Ahead of its aileron, the outer wing panel of a drone would be open at the back. The two skins, 0.5 mm plastic, end there and need something between them. In mm, x aft from the leading edge at the panel's root and y outward:

- The aileron is hinged by a tape on the upper skin's edge, at x 243.
- The panel's foam core ends at x 238.
- The root rib ends at y 6, and foam closes the bay at y 1,052.
- Between the skins there is 13.8 of height at the root end and 9.6 at the outer end, measured at x 241. The upper skin falls aft by 0.19 per mm and the lower one rises by 0.045.
- The aileron pulls on the hinge with up to 15 N over its length, up or down.
- Both skins are bonded to this part.
- It comes in a left and a right, 200 a year together.

Fifteen newtons over a metre is next to nothing, so this part is there to hold the skins at their distance and stiffen the edge that the hinge tape pulls on. A strip of 3 mm plywood does that. It takes glue on its edges, weighs little and is cut by laser in one pass.

Standing from x 238 to 241, it backs the skin to within 2 mm of the hinge line and still leaves the aileron's nose free.

The strip is 1,046 mm long, 0.1 mm short of its neighbours at each end. It tapers from 13.5 to 9.3 mm in height. I size it at its aft face, where the skins are closest, with 0.15 mm for glue above and below. At the front face the gap is some 0.7 mm larger in all, and glue fills it, so the long edges stay square and need no bevel.

Without holes or a handed shape, the same strip serves the left panel when it is turned over.

CAD program (CadQuery, mm):

```python
"""Aileron web, lying flat: x runs outward from the panel's root, y up from the trailing edge's level, z aft from the strip's mid-thickness (x 239.5 in the panel)."""

import cadquery as cq

GLUE = 0.15
PLY = 3  # thickness of the plywood
SPAN, BREAK_Y, CHORD = 4020, 700, 300
PANEL = SPAN // 2 - BREAK_Y
SKIN, TE_HALF = 0.5, 0.5
UPPER_SLOPE, LOWER_SLOPE = 0.19, 0.045  # both faces run straight to the trailing edge
TE_SWEEP, TIP_SWEEP = 18, 16  # trailing edge comes forward by the aileron's end, and again by the tip
AILERON_Y = (8, 1050)
HINGE_X = 243
END_RIB_T = 6


def trailing_edge(y):
    end = AILERON_Y[1]
    return CHORD - TE_SWEEP * y / end - TIP_SWEEP * (max(y - end, 0) / (PANEL - end)) ** 2


WEB_X, BAY_END_Y = HINGE_X - 2 - PLY, AILERON_Y[1] + 2

aft = lambda y: trailing_edge(y) - WEB_X - PLY
y0, y1, inset = END_RIB_T + 0.1, BAY_END_Y - 0.1, SKIN + GLUE - TE_HALF
web = [(y, inset - LOWER_SLOPE * aft(y)) for y in (y0, y1)] + [(y, UPPER_SLOPE * aft(y) - inset) for y in (y1, y0)]

result = cq.Workplane("XY").polyline(web).close().extrude(PLY / 2, both=True)
```
